Someone will tug the cable of this actuator, and 50 N must not pull its rubber strain relief out of the plastic housing. The relief's oblong shank, 8 mm wide and 13 mm high, goes through a 6.5 mm wall. Right behind the wall it has a groove 1.52 mm wide, where the shank is still 8 mm wide but only 7.5 mm high.

Lock it there from inside, after the relief has been pushed in. The part can come in from one side only, across the cable. The wall has 1.7 mm pilot holes for 2.2 mm tapping screws, 10.5 mm above and below the cable's centre. There is room for 14 mm above and below that centre, and for 6.5 mm behind it on the entry side. Two pieces a year.

A flat fork does this: it slides into the groove from the side and its prongs stand behind the wall. Galvanised sheet of 1.52 mm fills the groove, is stiff enough beside soft rubber and needs only a laser cut.

The slot is 7.5 mm wide and 8 mm deep, so it takes the whole neck. Its mouth has 0.5 mm chamfers to find the groove. The prongs catch 2.75 mm of the shank above and below over 8 mm, which is 44 mm² in all; 50 N gives 1.1 MPa on the rubber, to be tested by pulling.

A web of 2.5 mm joins the prongs, and the plate is 10.5 × 28 mm overall. Two 2.5 mm holes clear the screws, which stop the fork from sliding back out.

The model, in CadQuery:

```python
"""Cord keeper. A fork that slides into the strain relief's groove; the origin is on the cord."""

import cadquery as cq

LEAD_IN = 0.5
SHANK = (8, 13)
SHANK_NECK = 7.5
KEEPER_T = 1.52
KEEPER_HALF = 14
KEEPER_BACK = 2.5
KEEPER_HOLE = 2.5
KEEPER_SPOTS = [(0, -10.5), (0, 10.5)]

half = SHANK[0] / 2
slot = (
    cq.Workplane("XY", origin=(-half, 0, 0))
    .rect(2 * SHANK[0], SHANK_NECK)
    .extrude(KEEPER_T)
    .edges("|Z")
    .fillet(1)
)
keeper = (
    cq.Workplane("XY", origin=(-half, 0, 0))
    .box(SHANK[0] + KEEPER_BACK, 2 * KEEPER_HALF, KEEPER_T, centered=(False, True, False))
    .edges("|Z")
    .fillet(2)
    .cut(slot)
)
keeper = (
    keeper.edges("|Z")
    .edges(cq.selectors.BoxSelector((-half - 0.1, -SHANK_NECK, -1), (-half + 0.1, SHANK_NECK, KEEPER_T + 1)))
    .chamfer(LEAD_IN)
)
keeper = (
    keeper.faces(">Z")
    .workplane(origin=(0, 0, 0))
    .pushPoints(KEEPER_SPOTS)
    .hole(KEEPER_HOLE)
)

result = keeper
```
